- Swinging jaw of a small gripper; the same part serves both sides, 1,600 a year.
- Datum: pivot axis (x), y toward the gripper's middle, z toward the tip.
- Body: slot 7.6 mm wide, floor at z −6.5, narrow face at y −4. Swing: 15° outward, 5° inward.
- Pivot: 2.94 mm pin with a flat 1 mm from its axis, locked by an M3 × 3 set screw.
- Drive: hardened pin, 2 × 7 mm, at y 12, moving along z, in a rod head 3.2 mm thick. It pulls with 83 N at parallel. The opposite jaw, turned half a turn about the line along z at y 12, shares the pin.
- Spring: 5 mm across, 1 mm wire, up to 42 N, from a 1.5 mm roller at y 7.4, z −0.35 toward y 1.9, z −26.8.
- Finger: two M3 screws at z 10.5 and 18; 25 N.
- Inductive switches sense the arm.

The 2 mm drive pin sets the material. At 83 N on 1.6 mm of contact the pressure is 1,380 MPa, so the jaw is 42CrMo4 with an induction-hardened fork. Steel also suits the switches. It is milled from flat bar and phosphated.

The jaw is an L, 7.5 mm wide, with a 4.5 mm blade flush with the body when parallel. A 3.4 mm slit parts the arm into two leaves round the rod head and the spring's loop. The long leaf reaches y 13 and carries a 2.08 mm fork. The short one ends at y 10.3 and clears the opposite jaw's fork.

A scoop under the arm clears the spring's coils. It leaves 3.35 mm of depth, where one leaf alone would bear 83 × 7.8 / 3.83 = 170 MPa.

The set screw enters from the outer face and ends flush with it.

The part in build123d (millimetres):

```python
"""Jaw."""

import math
from build123d import *

M3 = 3
M3_CORE = 2.5
DRILL_POINT = 140
EDGE = 0.3  # edge break
LEAD = 0.2  # lead-in of the small holes and pins
BODY_W = 32
SLOT_W = 7.6
PIVOT_D = 3
PIVOT_Y = 12
JAW_W, BLADE_T = SLOT_W - 0.1, 4.5  # 0.07 of side play is left between the anodised cheeks
JAW_FACE = PIVOT_Y - BODY_W / 2  # flush with the narrow face when parallel
JAW_TIP, JAW_HEEL, ARM_TOP, ROOT_R = 21.7, -4.5, 2.3, 2.5
HEEL_Y, HEEL_RISE = -3, 25  # from here the underside rises toward the arm
FINGER_HOLE_D, FINGER_HOLE_ZS = 3.2, (10.5, 18)  # ISO 273 fine clearance for M3
SCREW_Z = 0.6
SCREW_THREAD, SCREW_DRILL_DEPTH = 3.8, 4.6
SLIT_W, SLIT_END = 3.4, 3  # parts the arm into two leaves; takes the rod head and the spring's loop
ARM_END, SHORT_END, ARM_BEVEL = 13, 10.3, 0.5  # the long leaf is the fork; the short one makes room for the other jaw's
PIN_D = 2
HOOK_D = 1.5
PRESS = 0.01  # the rollers are pressed into reamed holes
HOOK_HOLE_D = HOOK_D - PRESS
FORK_W, FORK_ROOT = PIN_D + 0.08, 10.8  # its flanks are hardened to 54 HRC and greased
HOOK_Y, HOOK_Z = 7.4, -0.35  # as high in the arm as the spring's loop reaches
SCOOP_R, SCOOP_Y, SCOOP_Z = 3, 4.2, -4.05  # clears the spring's coils


def point_length(diameter):
    """Length of a drill's point."""
    return diameter / 2 / math.tan(math.radians(DRILL_POINT / 2))


ON_BASE = (Align.CENTER, Align.CENTER, Align.MIN)


def blind_hole(diameter, depth):
    """A drilled hole with its point, at the current locations."""
    Hole(diameter / 2, depth)
    with Locations(Pos(0, 0, -depth) * Rot(180, 0, 0)):
        Cone(diameter / 2, 0, point_length(diameter), align=ON_BASE, mode=Mode.SUBTRACT)


def sunk_hole(diameter, depth, sink=None):
    """A hole with a 90 degree lead-in, at the current locations."""
    CounterSinkHole(diameter / 2, (sink or diameter + 2 * LEAD) / 2, depth, 90)


inner, rise = JAW_FACE + BLADE_T, (SCOOP_Y - HEEL_Y) * math.tan(math.radians(HEEL_RISE))
outer_face = Plane.XZ.offset(-JAW_FACE)
with BuildPart() as jaw:
    with BuildSketch(Plane.YZ) as outline:
        Polygon((JAW_FACE, JAW_HEEL), (HEEL_Y, JAW_HEEL), (SCOOP_Y, JAW_HEEL + rise), (SCOOP_Y, -ARM_TOP), (ARM_END - ARM_BEVEL, -ARM_TOP),
                (ARM_END, ARM_BEVEL - ARM_TOP), (ARM_END, ARM_TOP), (inner, ARM_TOP), (inner, JAW_TIP), (JAW_FACE, JAW_TIP), align=None)
        fillet(outline.vertices().sort_by_distance((inner, ARM_TOP))[0], ROOT_R)
        chamfer(outline.vertices().group_by(Axis.Y)[-1], EDGE)
        with Locations((SCOOP_Y, SCOOP_Z)):
            Circle(SCOOP_R, mode=Mode.SUBTRACT)
    extrude(amount=JAW_W / 2, both=True)
    chamfer(jaw.faces().filter_by(Axis.X).edges(), EDGE)

    # Pivot and spring pin
    for side in (-1, 1):
        with Locations(Plane((side * JAW_W / 2, 0, 0), z_dir=(side, 0, 0))):
            sunk_hole(PIVOT_D, JAW_W / 2)
    with Locations(Plane((JAW_W / 2, HOOK_Y, HOOK_Z), z_dir=(1, 0, 0))):
        sunk_hole(HOOK_HOLE_D, JAW_W)

    # Slit through the arm; one leaf is cut short, the other forked
    with BuildSketch():
        with Locations((0, ARM_END)):
            SlotOverall(2 * (ARM_END - SLIT_END), SLIT_W, rotation=90)
    extrude(amount=-JAW_HEEL, both=True, mode=Mode.SUBTRACT)
    with Locations((0, SHORT_END, 0)):
        Box(JAW_W, ARM_END, -2 * JAW_HEEL, align=(Align.MIN, Align.MIN, Align.CENTER), mode=Mode.SUBTRACT)
    with BuildSketch(Plane.YZ):
        with Locations((ARM_END, 0)):
            SlotOverall(2 * (ARM_END - FORK_ROOT), FORK_W)
            Trapezoid(FORK_W + 2 * LEAD, LEAD, 45, rotation=90, align=(Align.CENTER, Align.MIN))
    extrude(amount=-JAW_W / 2, mode=Mode.SUBTRACT)

    # Finger holes and set screw
    with Locations(*[outer_face * Pos(0, z) for z in FINGER_HOLE_ZS]):
        Hole(FINGER_HOLE_D / 2, BLADE_T + 1)
    with Locations(outer_face * Pos(0, SCREW_Z)):
        blind_hole(M3_CORE, SCREW_DRILL_DEPTH)
        Hole(M3 / 2, SCREW_THREAD)

result = jaw.part
```
